Two of these stand upright at the nose of a quadcopter, one each side of a 14 mm wide camera, and hold it at any tilt. They fit between a floor 2.5 mm thick and a lid 1.5 mm thick, kept 20 mm apart by posts and drawn together by screws. Floor and lid each have a round-ended slot 6.2 × 1.6 mm; take its centre as datum. Their front edges lie 5.2 mm ahead of it, and a 4.5 mm post stands with its axis 7.5 mm behind. The camera has an M2 thread in its side, midway between floor and lid, to be set anywhere from 3 to 8 mm ahead of the datum; its lens reaches 11.4 mm further. A crash loads the camera with about 1 N, and the nose may strike a gate first. We build 2,000 a year.

Sheet of 1.5 mm fits the 1.6 mm slots, and 7075-T6 resists bending when the nose hits something. The outline is routed, with a small run-out at each inner shoulder so that the round cutter leaves no fillet to hold the plate off its seat.

The shoulders are 20.1 mm apart, 0.1 mm more than the posts, so the screws clamp the plate instead of leaving it to rattle. The tabs end flush with the outsides of floor and lid. Ahead of the tabs, hooks stand 0.2 mm in front of both front edges and back the tabs up in a head-on knock. The rear edge stops 1.15 mm short of the post.

A horizontal slot 8.2 × 2.1 mm lets the camera screw slide 6.2 mm and serve as pivot and clamp. Shorter slots lie above and below it. The rounded nose reaches 15.4 mm ahead of the tab's centre, enough to shelter the lens when the camera is slid back.

CAD program (build123d, mm):

```python
"""Side plate."""

import functools
import math
from build123d import *

BASE_T = 2.5
PLATE_T = 1.5
BODY_H = 20
NOSE_X = -41
TAB_X = -35.8
TAB_L = 5
SIDE_NIP = 0.1  # the shoulders stand so much taller than the standoffs, and the front screws clamp them
SIDE_BACK = -31.7
SIDE_HOOK = 12.4
RELIEF_R = 0.55
SIDE_NOSE = [(-44, SIDE_HOOK, 4), (-51.2, 5.6, 12)]  # corners: x, height from the middle, radius
SIDE_SLOT_X, SIDE_SLOT_STEP, SIDE_SLOTS, SIDE_SLOT_W = -41.1, 5.2, (5, 8.2, 5), 2.1


def rounded(corners):
    """A closed outline through corners (x, y, radius)."""
    with BuildSketch(mode=Mode.PRIVATE) as outline:
        with BuildLine():
            FilletPolyline(*[c[:2] for c in corners], radius=[c[2] for c in corners], close=True)
        make_face()
    face = outline.face()
    return face if face.normal_at().Z > 0 else -face


@functools.cache
def make_side_plate():
    """Flat, about the middle of its pivot slot; y is the height."""
    h, hook = (BODY_H + SIDE_NIP) / 2, NOSE_X - 0.2

    def edge(way, tab):
        corners = [(SIDE_BACK, h, 0), (TAB_X + TAB_L / 2, h, 0), (TAB_X + TAB_L / 2, BODY_H / 2 + tab, 0.3), (TAB_X - TAB_L / 2, BODY_H / 2 + tab, 0.3), (TAB_X - TAB_L / 2, h, 0),
                   (hook, h, 0), (hook, SIDE_HOOK, 0.5), *SIDE_NOSE]
        return [(x - SIDE_SLOT_X, way * y, r) for x, y, r in corners]

    step = RELIEF_R / math.sqrt(2)
    roots = [TAB_X + TAB_L / 2 + step, TAB_X - TAB_L / 2 - step, hook + step]
    with BuildPart() as plate:
        with BuildSketch():
            add(rounded(edge(1, PLATE_T) + edge(-1, BASE_T)[::-1]))
            with Locations(*[(x - SIDE_SLOT_X, way * (h + step - 0.02)) for x in roots for way in (-1, 1)]):
                Circle(RELIEF_R + 0.02, mode=Mode.SUBTRACT)  # the cutter's run-out at each shoulder
            for k, length in enumerate(SIDE_SLOTS):
                with Locations((0, (k - 1) * SIDE_SLOT_STEP)):
                    SlotOverall(length, SIDE_SLOT_W, mode=Mode.SUBTRACT)
        extrude(amount=PLATE_T)
    return plate.part


result = make_side_plate()
```
